The remote control's infrared signal has to get from outside the case to a receiver inside it. The wall between them is a flat plastic floor 2 mm thick, with a round hole of 4.32 mm, chamfered by 0.3 mm on the inside.

Take the floor's inner face as zero, with up pointing into the case. The receiver looks straight down over the hole, with its face at 7.4 mm. Below the floor there is open air for 23 mm and then a window pane. The signal comes through the pane, often at a slant. Spray water runs over the underside, and it mustn't get in.

The piece is fitted from inside and has no load but its fitting force. It must not fall out when the case is knocked. 60,000 a year.

An open hole would let water in, and a flat window would leave the receiver 7 mm behind a small hole. A light pipe does both jobs: it fills the hole and carries the signal up.

It is moulded in polycarbonate that passes infrared, which is clear to the signal and tough enough to be pressed in. The lower part is 4.36 mm at its tip and widens with the draft, so it tightens in the 4.32 mm hole. A 7 mm flange, 1.2 mm thick, stops it on the floor.

The tip stands 1.8 mm out of the underside and is rounded by 1.7 mm, almost to a dome, so that it also catches light from the side. The top ends at 7.2 mm, 0.2 mm short of the receiver, so no force reaches its solder joints. Parting and gate are at the flange, away from both optical ends.

The model, in build123d:

```python
"""Receiver window. A light pipe with a domed tip, from the underside of the case up to the receiver.

Heights are measured from the window pane, so the floor's inner face lies at z = 25.
"""

import math
from build123d import *

WALL = 2
DRAFT = 1
RIB_DRAFT = 0.6
BOTTOM = 23
FLOOR = BOTTOM + WALL
WINDOW_D = 4.4
RECEIVER_H = 5.1
RECEIVER_Z = 37.5
BASE = (Align.CENTER, Align.CENTER, Align.MIN)


def taper(height, draft=DRAFT):
    return abs(height) * math.tan(math.radians(draft))


def posts(places, d, z0, z1, draft=RIB_DRAFT, mode=Mode.ADD):
    """Round bosses or holes from z0 to z1: d across at z1, wider toward z0 by the draft."""
    radii = (d / 2 + taper(z1 - z0, draft), d / 2)[::1 if z1 > z0 else -1]
    with Locations(*[(x, y, min(z0, z1)) for x, y in places]):
        if draft:
            Cone(*radii, abs(z1 - z0), align=BASE, mode=mode)
        else:
            Cylinder(d / 2, abs(z1 - z0), align=BASE, mode=mode)


with BuildPart() as window:
    posts([(0, 0)], WINDOW_D - 0.04, FLOOR, BOTTOM - 1.8)
    fillet(window.edges().sort_by(Axis.Z)[0], 1.7)
    posts([(0, 0)], WINDOW_D + 2.6, FLOOR, FLOOR + 1.2, 0)
    posts([(0, 0)], WINDOW_D - 0.2, FLOOR, RECEIVER_Z - RECEIVER_H - 0.2)

result = window.part
```
